Two 3 mm steel plates turn together as a cam on a 13.9 mm shaft, and this part keeps them 3 mm apart at the arm that drives a switch's contacts. Two pins pass through plates and spacer on one radial line, 7 mm thick at 17 mm from the shaft's axis and 10 mm thick at 30 mm; the arm is 19 mm wide round the outer pin, which can be pushed sideways with 1,470 N about 12 mm behind the plates, and riveting the pins squeezes the stack. In the same gap, 101° round from this arm, the end of a moving spring guide comes within 7.3 mm of the axis; the yearly need is 20,000.

The spacer has to fill the gap at the drive arm and stay out of it elsewhere. A full ring round the shaft would be in the way, as the guide's end passes less than 0.4 mm from the shaft's surface. So it is a short strip with round ends, 30 mm long and 17 mm wide, which stops 1.5 mm short of the shaft and stays 1 mm inside the arm's outer end.

Its holes, 7.1 and 10.1 mm, fit the pins as closely as those in the plates. The outer pin is loaded well behind the cam and tries to tilt; with the gap filled it is held over 9 mm of steel, and riveting can't bend the plates together.

Nothing slides on it, so mild steel is enough and needs no hardening. It is pierced and blanked from 3 mm strip, whose thickness sets the gap directly, then zinc plated.

The model, in CadQuery:

```python
"""Cam spacer. Lies between the drive arms only, as the spring guide's end passes close to the shaft."""

import cadquery as cq

DRIVE_ANGLE = 300
CAM_T = 3
CATCH_R = 17
DRIVE_R = 30
DRIVE_TIP_D = 19
DRIVE_PIN_D = 11
CATCH_PIN_D = 8
PIN_STEP = 1

spacer = (
    cq.Workplane("XY")
    .moveTo((CATCH_R + DRIVE_R) / 2, 0)
    .slot2D(DRIVE_R - CATCH_R + DRIVE_TIP_D - 2, DRIVE_TIP_D - 2)
    .moveTo(CATCH_R, 0)
    .circle((CATCH_PIN_D - PIN_STEP + 0.1) / 2)
    .moveTo(DRIVE_R, 0)
    .circle((DRIVE_PIN_D - PIN_STEP + 0.1) / 2)
    .extrude(CAM_T)
    .rotate((0, 0, 0), (0, 0, 1), DRIVE_ANGLE)
)

result = spacer
```
